Last gear and output shaft in one train: this piece takes the drive from a gearbox down through a floor robot's belly to its side brush. Heights in mm from the underside of the teeth, down negative.
- Driving pinion: acetal, 12 teeth, module 0.7, 25° pressure angle, shift +0.1, at −0.2 to 5.3, 15.4 from the axis.
- Upper bearing: a fixed 4.3 pivot that reaches from above down to 1.0; its 6.4 shoulder lies at 5.15.
- Lower bearing: a bore of 8.4, tapering 0.6° a side, from −0.2 down to −10.6.
- Brush: seats at −11.0, with a hexagon socket 6.6 across flats and 6.3 deep. A 2.9 screw from below enters 7.7 beyond the socket's floor.
- Torque 0.03 N m running, 0.12 stalled; about 165 rpm.
- Grease inside, dust and damp at the brush.
- 50,000 a year.

The pinion and its distance call for 32 teeth of module 0.7, shifted −0.1. Nylon suits the acetal pinion, and gear and shaft are moulded together, so no press fit has to carry the stall torque. That torque puts 0.12 / 0.0112 = 11 N on the teeth, or 6 MPa over their 5 mm width with a form factor of 0.5.

The shaft starts at 8.2 mm and tapers with the lower bore, which gives 0.2 mm of play along its length. A 4.55 mm bore from above takes the pivot. Below −11 the shaft becomes a hexagon 6.5 mm across flats, which turns the brush while the screw only holds it on. The screw's 2.3 mm pilot hole stops 1.5 mm short of the upper bore.

A ring recess leaves a 2.2 mm web between rim and hub, so the toothed part has walls of about 2 mm and cools evenly.

The part in CadQuery (millimetres):

```python
"""Brush gear."""

from math import acos, cos, degrees, pi, radians, sin, tan
import cadquery as cq

DRAFT = 0.6  # degrees
BACKLASH = 0.12  # modules, taken off each tooth
LARGE, SMALL, TINY = 2.9, 2.2, 2  # thread-forming screws
PILOT = {LARGE: 2.3, SMALL: 1.75, TINY: 1.6}
MODULES = (0.5, 0.5, 0.6, 0.7)
WHEEL_TEETH = (34, 36, 32, 32)
PRESSURE_ANGLE, SHIFT = 25, 0.1  # stout teeth
FINAL_W, FINAL_Y = 5, 110.1
HUB_Z = (11, 21.5)
SIDE_DROP = 77.6  # FINAL_Y less this is the height of the teeth's underside above the floor, from which HUB_Z is measured too


def polar(r, angle):
    return r * cos(radians(angle)), r * sin(radians(angle))


def up(z):
    """A workplane at level z, facing up."""
    return cq.Workplane("XY", origin=(0, 0, z))


def down(z):
    """A workplane at level z, facing down."""
    return cq.Workplane(cq.Plane((0, 0, z), (1, 0, 0), (0, 0, -1)))


def teeth(module, count, shift=0.0):
    """Involute spur teeth with round roots, one of them centred on +x."""
    pitch, alpha, step = module * count / 2, radians(PRESSURE_ANGLE), 360 / count
    base, tip, foot = pitch * cos(alpha), pitch + module * (1 + shift), pitch - module * (1 - shift)

    def half(r):
        roll = acos(min(base / r, 1))
        return degrees((pi / 2 + 2 * shift * tan(alpha) - BACKLASH) / count + tan(alpha) - alpha - tan(roll) + roll)

    middle = (max(foot, base) + tip) / 2
    outline = cq.Workplane("XY").moveTo(*polar(foot, -half(foot)))
    for k in range(count):
        a = step * k
        outline = (
            outline
            .threePointArc(polar(middle, a - half(middle)), polar(tip, a - half(tip)))
            .lineTo(*polar(tip, a + half(tip)))
            .threePointArc(polar(middle, a + half(middle)), polar(foot, a + half(foot)))
            .threePointArc(polar(foot - module / 4, a + step / 2), polar(foot, a + step - half(foot)))
        )
    return outline.close()


level = FINAL_Y - SIDE_DROP
shoulder = HUB_Z[1] - level
end = HUB_Z[0] + 4.2 - level

# The last wheel of the train, cored to a web round its hub.
gear = teeth(MODULES[3], WHEEL_TEETH[3], -SHIFT).extrude(FINAL_W)
gear = gear.cut(up(2.2).circle(16.4 / 2).circle(8.2 / 2).extrude(FINAL_W - 2.2))

gear = gear.union(down(0).circle(8.2 / 2).extrude(-shoulder, taper=DRAFT))
gear = gear.union(down(shoulder).polygon(6, 6.5 / cos(radians(30))).extrude(shoulder - end, taper=DRAFT))
gear = gear.cut(down(FINAL_W).circle(4.55 / 2).extrude(FINAL_W + 7, taper=DRAFT))

# Cored hole for a thread-forming screw, from its mouth at the hexagon's end.
gear = gear.cut(up(end).circle(PILOT[LARGE] / 2).extrude(-8.5 - end, taper=DRAFT))

result = gear
```
